Seal between the cast foot of a robot arm and the flat plate that carries its connectors.

- The plate is 160 by 200 mm with 8 mm corners.
- The casting's opening behind it is 120 by 160 mm with 12 mm corners, on the same centre.
- Six M5 screws stand at x = ±70 mm and y = −90, 0 and 90 mm from that centre. Each passes through a steel washer, 10 mm across, that holds plate and casting exactly 1 mm apart.
- Keep out dust and water jets (IP65). The casting's face is milled.
- The plate comes off for service and goes back on the same seal.
- Yearly need: 40.

The washers fix the gap at 1 mm, so the seal has to be soft and a little thicker. I take closed-cell EPDM foam of 1.5 mm. It is squeezed by a third, which fills the gap without bowing the plate, and the washers stop anyone from crushing it further.

Outline and window copy the plate and the opening, which leaves a frame 20 mm wide. The screws run down its middle. Each gets a 10 mm hole that takes the washer, with 5 mm of foam left on both sides, so the seal is unbroken inside and outside every screw.

One face is self-adhesive. The gasket stays on the casting when the plate is removed, and the holes keep the loose washers in place during fitting.

At 40 a year a cutting die wouldn't pay, so it is laser cut from sheet.

The part in FreeCAD (millimetres):

```python
"""Plate gasket."""

import FreeCAD as App
import Part
from FreeCAD import Vector

PLATE_SIZE, WINDOW = (160, 200), (120, 160)
GASKET_FREE = 1.5
SPACER_D = {5: 10, 6: 12}


def oblong(width, height, radius, thickness):
    box = Part.makeBox(width, height, thickness, Vector(-width / 2, -height / 2, 0))
    corners = [e for e in box.Edges if abs(e.Vertexes[0].Z - e.Vertexes[1].Z) > thickness / 2]
    return box.makeFillet(radius, corners)


PLATE_SCREWS = [(u * (PLATE_SIZE[0] / 2 - 10), v * (PLATE_SIZE[1] / 2 - 10)) for u in (1, -1) for v in (-1, 0, 1)]
thickness = GASKET_FREE

plate = oblong(*PLATE_SIZE, 8, thickness)
holes = [Part.makeCylinder(SPACER_D[5] / 2, thickness, Vector(u, v, 0)) for u, v in PLATE_SCREWS]
window = oblong(*WINDOW, 12, thickness)

result = plate.cut([*holes, window])
Part.show(result)
```
